Four arms of a survey drone fold by hand, each about an upright pin at its root. Design that pin.

- It passes an upper and a lower laminate plate, each 2 mm thick and 34 mm apart, through 6 mm holes.
- Between them it carries an aluminium block with a 6 mm bore, which turns 60° at every packing.
- Side load up to 170 N, from a hand pushing the arm against its stop.
- Rotor thrust pries the plates apart at the pin with up to 190 N, and the pin has to hold them together.
- On the upper plate, a tray's straight edge runs 4.15 mm from the pin's axis.
- It must come out upward for an arm change.
- Field dust and damp storage; 400 a year.

The pin has to be a bearing and a tie at once. I turn it from 303 stainless, which resists rust in the bore and wears little over such rare, slow turns.

The shank is 5.96 mm across, 0.04 under the holes, so the block turns freely without much rattle. It is 38 mm long, the gap plus both plates, so it bears in both. The 170 N side load then puts about 7 MPa on each 2 mm plate.

For the prying load there is a head on top and an M3 thread, 8 mm deep, in the lower end for a screw and a wide washer. 190 N is about 38 MPa in an M3 screw. The head is 8 mm across and 1.2 high. Its 4 mm radius just passes the tray's edge, and its ledge presses on the laminate with under 9 MPa. A 0.3 mm chamfer leads the pin in from above.

The screw is set with threadlocker, and under a round, smooth head the pin could spin with it, so that an arm change might stick there. A screwdriver slot across the head's top, 1.2 mm wide and 0.8 mm deep, therefore holds the pin while the screw is tightened or undone. It takes a blade 1 mm thick and 5.5 mm wide, which stays clear of the tray's edge, and leaves 0.4 mm of the head's ledge under it.

The model, in FreeCAD:

```python
"""Pivot pin. It bears in both plates, and a screw from below ties them."""

import FreeCAD as App
import Part
from FreeCAD import Vector

PITCH = {2: 0.4, 2.5: 0.45, 3: 0.5, 4: 0.7}
LEAD_IN = 0.3
SLIDE = 0.04  # off a pin that turns or slides in its hole
PLATE_T = 2
HUB_GAP = 34
POST_THREAD = (3, 8)
PIVOT_D = 6
PIVOT_HEAD = (8, 1.2)
PIVOT_SLOT = (1.2, 0.8)  # a screwdriver in it holds the pin against its screw


def bore(diameter, depth):
    """A flat-bottomed hole, up from the origin."""
    return Part.makeCylinder(diameter / 2, depth)


def tapped(size, depth):
    """A blind thread, with the tap drill four pitches deeper."""
    thread = bore(size, depth)
    drill = bore(size - PITCH[size], depth + 4 * PITCH[size])
    return thread.fuse(drill)


PIVOT_PIN_R, PIVOT_PIN_L = (PIVOT_D - SLIDE) / 2, HUB_GAP + 2 * PLATE_T

tip = Part.makeCone(PIVOT_PIN_R - LEAD_IN, PIVOT_PIN_R, LEAD_IN)
shank = Part.makeCylinder(PIVOT_PIN_R, PIVOT_PIN_L - LEAD_IN, Vector(0, 0, LEAD_IN))
head = Part.makeCylinder(PIVOT_HEAD[0] / 2, PIVOT_HEAD[1], Vector(0, 0, PIVOT_PIN_L))
pin = tip.multiFuse([shank, head]).removeSplitter()

pin = pin.cut(tapped(*POST_THREAD))

slot_w, slot_depth = PIVOT_SLOT
slot = Part.makeBox(
    2 * PIVOT_HEAD[0], slot_w, slot_depth,
    Vector(-PIVOT_HEAD[0], -slot_w / 2, PIVOT_PIN_L + PIVOT_HEAD[1] - slot_depth),
)
pin = pin.cut(slot)

result = pin.removeSplitter()
Part.show(result)
```
